- A place on the elbow of a welding robot for up to 10 kg of the customer's own equipment.
- Datum: the elbow's cross axis. Measure forward, to the far side, and up, with the forearm level. Sideways, zero is the forearm's own axis.
- Mounting pad: milled, 295 mm up, reaching from 179 to 226 mm forward and from −40 to 27 mm sideways. M6 threads at 188 and 216 forward, −28 and 16 sideways.
- Equipment: four M8 screws on 100 mm lengthwise by 50 mm across, centred about 82 mm forward and 3 mm to the far side.
- Below lies a motor, 60 mm square, from 48 to 170 mm forward. Its top is 214 mm up. It needs air and room for its plugs.
- From −62 to −20 mm sideways, the elbow's casting slopes up under the shelf: from 46 mm up at 107 mm behind the axis to 290 mm up at 163 mm forward.
- When the elbow folds right back, the lower arm swings past on the near side, its inner face at −68 mm. A stop lug on it reaches in to −20 mm, and out to 218 mm from the cross axis.
- The arm's jerks make the load act with up to four times its weight.
- Spatter, fume. 800 a year.

The load hangs behind its screws, so this is a cantilever. From the equipment's centre to the nearer screw row is about 106 mm. Four times 98 N gives 42 N m there. In 5 mm plate, 85 mm wide less two 6.6 mm holes, that makes 139 MPa, which S355 bears with a factor of 2.5.

I cut one blank by laser and bend it twice. The front 60 mm stays flat and rests on the pad. Behind it the shelf is creased 7° downward and runs 160 mm back, staying at least 66 mm above the motor. Its near edge is folded down as a skirt with a shaped lower edge, which stiffens the shelf under the equipment. That edge clears the casting's slope by about 3 mm. Its nearest corner is 227 mm from the cross axis, 9 mm beyond the reach of the lower arm's stop lug. A 5 mm relief ends that fold before the crease, so the two bends don't tear each other. Both bends have an 8 mm inside radius. The bracket is tumbled and powder coated.

CAD program (CadQuery, mm):

```python
"""Equipment bracket. A shelf behind the elbow, folded down along its near edge."""

import cadquery as cq

BRACKET_Z, BRACKET_T, BRACKET_NOSE = 295, 5, 228  # carries 10 kg of equipment
BRACKET_BOLTS = [(x, y) for x in (188, 216) for y in (-28, 16)]
BRACKET_BOLTS_D = 6.6  # M6 clearance

BRACKET_Y, BRACKET_KNEE, BRACKET_FALL, BRACKET_L, BRACKET_R = (-41, 44), 168, 7, 160, 8
BRACKET_SKIRT = [(0, 0), (0, 8), (18, 20), (30, 18), (34, 51), (66, 53), (134, 9), (134, 0)]  # from the tail forward, and down
BRACKET_SKIRT_R = 3
BRACKET_LOAD = [(x, y) for x in (25, 125) for y in (-22, 28)]  # for the equipment
BRACKET_LOAD_D = 9  # M8 clearance

(y0, y1), t, bend = BRACKET_Y, BRACKET_T, BRACKET_R
skirt_l = BRACKET_SKIRT[-1][0]

skirt = (
    cq.Workplane("XZ", origin=(0, y0 - bend, 0))
    .polyline([(x, -z) for x, z in BRACKET_SKIRT])
    .close()
    .extrude(t)
    .edges("|Y")
    .filter(lambda e: 10 < e.Center().x < 100)
    .fillet(BRACKET_SKIRT_R)
)
skirt_bend = (
    cq.Workplane("XZ", origin=(0, y0, 0))
    .moveTo(0, bend)
    .rect(skirt_l, t, centered=False)
    .revolve(90, (0, 0, 0), (1, 0, 0))
)
relief = cq.Workplane("XY", origin=(skirt_l, y0, bend)).box(t, t, t, centered=False)  # bend relief
tail = (
    cq.Workplane("XY", origin=(0, y0, bend))
    .box(BRACKET_L, y1 - y0, t, centered=False)
    .faces(">Z")
    .workplane(origin=(0, 0, 0))
    .pushPoints(BRACKET_LOAD)
    .hole(BRACKET_LOAD_D, t)
    .union(skirt_bend)
    .union(skirt)
    .cut(relief)
)

knee = (
    cq.Workplane("YZ", origin=(BRACKET_KNEE, 0, 0))
    .moveTo(y0, BRACKET_Z)
    .rect(y1 - y0, t, centered=False)
    .revolve(BRACKET_FALL, (0, BRACKET_Z - bend, 0), (-1, BRACKET_Z - bend, 0))
)
part = (
    cq.Workplane("XY", origin=(BRACKET_KNEE, y0, BRACKET_Z))
    .box(BRACKET_NOSE - BRACKET_KNEE, y1 - y0, t, centered=False)
    .edges("|Z and >X")
    .fillet(6)
    .faces(">Z")
    .workplane(origin=(0, 0, 0))
    .pushPoints(BRACKET_BOLTS)
    .hole(BRACKET_BOLTS_D, t)
    .union(knee)
    .union(
        tail.translate((-BRACKET_L, 0, 0))
        .rotate((0, 0, 0), (0, 1, 0), -BRACKET_FALL)
        .translate((BRACKET_KNEE, 0, BRACKET_Z - bend))
    )
)

result = part
```
